A drag chain beside a moving stage needs a floor to lie on. Datum: middle of the stage's travel, x along it, y back, z from the top of the plate below.

- The plate below ends at y = 135. It has M5 threads, 13 mm deep, at x = -270, -50 and 170, y = 128.
- A rail support on that plate fills everything up to y = 120.
- The chain's fixed bracket is 47 mm wide, centred on y = 160 at x = 0. Two M6 x 8 screws, at y = 149 and 171, pass 3 mm of bracket.
- From the bracket the chain's lower run lies toward +x. With the stage at its far end, the bend's centre reaches x = 188.
- Cables and hoses arrive from the -x side and need support from x = -200 on.
- Load: a few kilograms, and a careless hand.
- 20 a year.

The chain lies beyond the plate's edge, so the tray is a shelf screwed down along one side. It is 64 mm deep, from y = 121, just clear of the rail support, to y = 185, just past the bracket. Only 14 mm rests on the plate, and the screws sit in the middle of that strip.

It runs from x = -300 to 200. The right end supports the lower run up to the bend at full travel; the left part carries the cables on their way to the bracket.

At 6 mm thick the bracket's M6 screws can be tapped straight into it, with 5 mm of thread used and no nuts below. A 100 N hand on the outer edge, 50 mm out, bends a 100 mm wide strip with 5,000 / (100 x 6²/6) = 8 MPa.

Flat S235, laser-cut, drilled and tapped in a jig, then blackened.

CAD program (CadQuery, mm):

```python
"""Chain tray."""

import cadquery as cq


def both(offset, middle=0):
    return middle - offset, middle + offset


def row(count, pitch, middle=0):
    return tuple(middle + pitch * (k - (count - 1) / 2) for k in range(count))


clear = {3: 3.4, 4: 4.5, 5: 5.5, 6: 6.6, 8: 9, 10: 11, 12: 13.5, 16: 17.5}
slide_y = both(130)
chain_out = 30
x_chain_y = slide_y[1] + chain_out
chain_tray, chain_tray_screws = ((-300, 200), (121, 185), 6), [(x, 128) for x in row(3, 220, -50)]
chain_screws = [(0, y) for y in both(11, x_chain_y)]

(x0, x1), (y0, y1), thickness = chain_tray

result = (
    cq.Workplane("XY")
    .moveTo((x0 + x1) / 2, (y0 + y1) / 2)
    .rect(x1 - x0, y1 - y0)
    .extrude(thickness)
    .edges("|Z")
    .fillet(5)
    .faces(">Z")
    .workplane(origin=(0, 0, 0))
    .pushPoints(chain_tray_screws)
    .hole(clear[5])
    .faces(">Z")
    .workplane(origin=(0, 0, 0))
    .pushPoints(chain_screws)
    .hole(6)
)
```
